This part closes the inspection opening at the rear of an indexing drive's iron housing, which is also its oil bath; the opening is 198 × 86 mm with R12 corners, in the middle of a machined flat pad of 240 × 128 mm. Measured from the opening's centre, the oil stands 31 mm below, so it covers the lowest 12 mm of the opening and splashes the rest, and the part carries a breather (G1/4 thread 8 mm long, head 7.5 mm high) that must sit well above the oil and keeps the housing free of pressure. It comes off whenever the cam followers are inspected and must close tight again, nothing on it may stand more than 14.5 mm out from the pad, where the housing's feet end, and 150 are needed a year.

The joint lies partly under oil but bears almost no pressure, so a flat plate with a soft seal is enough. I laser-cut it from 6 mm S235 and blacken it; a cast cover would need a pattern.

A groove 3 mm wide and 1.5 mm deep in the back takes a 2 mm O-ring. The ring is squeezed by 0.5 / 2 = 25%, and the plate then seats on the iron, so the screws cannot crush it however often the cover is refitted. The groove runs 17.5 mm from the edge, between the opening and the screw holes, which therefore need no sealing.

Six holes take M6 screws. The two in the middle of the long sides halve a span of 218 mm to 109, close to the 106 of the short sides.

The breather screws into the plate 32 mm above centre, 63 mm above the oil. Six millimetres give it 6 / 1.337 = 4.5 turns of thread, and its head ends 13.5 mm from the pad.

The model, in build123d:

```python
"""Rear cover."""

from build123d import *

CLEAR = {4: 4.5, 5: 5.5, 6: 6.6, 8: 9, 10: 11, 12: 13.5}
VENT_D = 13.16  # ISO 228 G1/4
BROW_R = 12
PLATE_T, PLATE_EDGE, WINDOW_EDGE = 6, 11, 21
PLATE_GROOVE, PLATE_GROOVE_EDGE = (3, 1.5), 17.5  # a cover seats metal to metal, with an O-ring in its back: the groove's width and depth, and its middle from the edge
REAR_COVER = (240, 128, 121)
VENT_Z = 153


def corners(across, up):
    return [Pos(i * across / 2, j * up / 2, 0) for j in (1, -1) for i in (-1, 1)]


def cover_screws(cover):
    across, up = (size - 2 * PLATE_EDGE for size in cover[:2])
    return corners(across, up) + ([Pos(0, up / 2, 0), Pos(0, -up / 2, 0)] if cover == REAR_COVER else [])


def cover_outline(cover):
    with BuildSketch() as outline:
        RectangleRounded(*cover[:2], 3)
        with Locations(*cover_screws(cover)):
            Circle(CLEAR[6] / 2, mode=Mode.SUBTRACT)
    return outline.sketch


def groove_plan(cover, grow=0):
    """What the middle of a cover's groove encloses, all round its window"""
    inset = PLATE_GROOVE_EDGE - grow
    with BuildSketch() as plan:
        RectangleRounded(cover[0] - 2 * inset, cover[1] - 2 * inset, BROW_R + WINDOW_EDGE - inset)
    return plan.face()


def cover_plate(cover):
    width, depth = PLATE_GROOVE
    with BuildPart() as plate:
        extrude(cover_outline(cover), PLATE_T)
        with BuildSketch():  # the O-ring's groove
            add(groove_plan(cover, width / 2))
            add(groove_plan(cover, -width / 2), mode=Mode.SUBTRACT)
        extrude(amount=depth, mode=Mode.SUBTRACT)
    return plate.part


with BuildPart() as cover:
    add(cover_plate(REAR_COVER))
    with Locations((0, VENT_Z - REAR_COVER[2], PLATE_T)):
        Hole(VENT_D / 2)

result = cover.part
```
